This part backs the rubber safety edge at each end of a patrol robot; 120 are needed a year. The edge has a flat back 26 mm high and is glued on. Behind the part lies a 3 mm steel apron, bolted to the frame, to which it is welded with their top faces level; the rear pair is fitted turned over, so there the bottom faces are level. From the robot's middle, the apron's front edge runs straight for 151 mm to each side, turns back by 37° round a corner of 56 mm radius, and follows that slope until 47 mm past the corner point. The bumper must guard a width of at least 470 mm. If one tip meets a post, the stalled wheels push with up to 700 N along the robot. It works in road spray and takes kicks.

The wings reach well beyond the apron, so bending at the apron's end sets the section. The bar is S355 flat, 25 x 8 mm, standing on edge, and is bent cold at two places by 37°.

The bar's middle line has a radius of 60 mm, so its inner face follows the apron's 56 mm corner. Each wing is 135 mm long on that line, which brings the width to about 524 mm.

The last 87 mm of a wing are free, and a post at the tip has a lever of 69.4 mm across the robot: 700 x 69.4 = 48,600 N mm. The modulus is 25 x 8²/6 = 267 mm³, so the stress is 182 MPa, about half of the yield. A 6 mm bar would reach 324 MPa and leave almost nothing for a knock.

The height of 25 mm supports nearly the whole back of the rubber edge.

CAD program (FreeCAD, mm):

```python
"""Bumper bar, placed as at the robot's front, which points to -x. The origin lies midway between the middle wheels, at half the bar's height; y runs across the robot."""

import math
import FreeCAD as App
import Part
from FreeCAD import Vector

BUMPER_X, BUMPER_HALF, BUMPER_WING, BUMPER_SWEEP, BUMPER_BEND = -452, 152, 135, 37, 60  # the bar's middle line: x, y of the bend's corner, length of a wing, its angle, radius of the bend
BUMPER_BAR = (8, 25)


def sin(a):
    return math.sin(math.radians(a))


def cos(a):
    return math.cos(math.radians(a))


def tan(a):
    return math.tan(math.radians(a))


def bumper_line(out=0):
    """The points of the bar's middle line, or of a line further out: the ends, and three points on each bend."""
    z = -BUMPER_BAR[1] / 2
    centre = Vector(BUMPER_X + BUMPER_BEND, BUMPER_HALF - BUMPER_BEND * tan(BUMPER_SWEEP / 2), z)
    bend = [centre + Vector(-cos(a), sin(a), 0) * (BUMPER_BEND + out) for a in (0, BUMPER_SWEEP / 2, BUMPER_SWEEP)]
    end = Vector(BUMPER_X + BUMPER_WING * sin(BUMPER_SWEEP) - out * cos(BUMPER_SWEEP), BUMPER_HALF + BUMPER_WING * cos(BUMPER_SWEEP) + out * sin(BUMPER_SWEEP), z)
    half = bend + [end]
    return [Vector(p.x, -p.y, p.z) for p in reversed(half)] + half


def bumper_edges(p):
    """The straight runs and bends through the points of a bumper line."""
    return [
        Part.LineSegment(p[0], p[1]).toShape(),
        Part.Arc(p[1], p[2], p[3]).toShape(),
        Part.LineSegment(p[3], p[4]).toShape(),
        Part.Arc(p[4], p[5], p[6]).toShape(),
        Part.LineSegment(p[6], p[7]).toShape(),
    ]


inner = bumper_line(-BUMPER_BAR[0] / 2)
outer = bumper_line(BUMPER_BAR[0] / 2)[::-1]

outline = Part.Wire(
    bumper_edges(inner)
    + [Part.LineSegment(inner[-1], outer[0]).toShape()]
    + bumper_edges(outer)
    + [Part.LineSegment(outer[-1], inner[0]).toShape()]
)

result = Part.Face(outline).extrude(Vector(0, 0, BUMPER_BAR[1]))
Part.show(result)
```
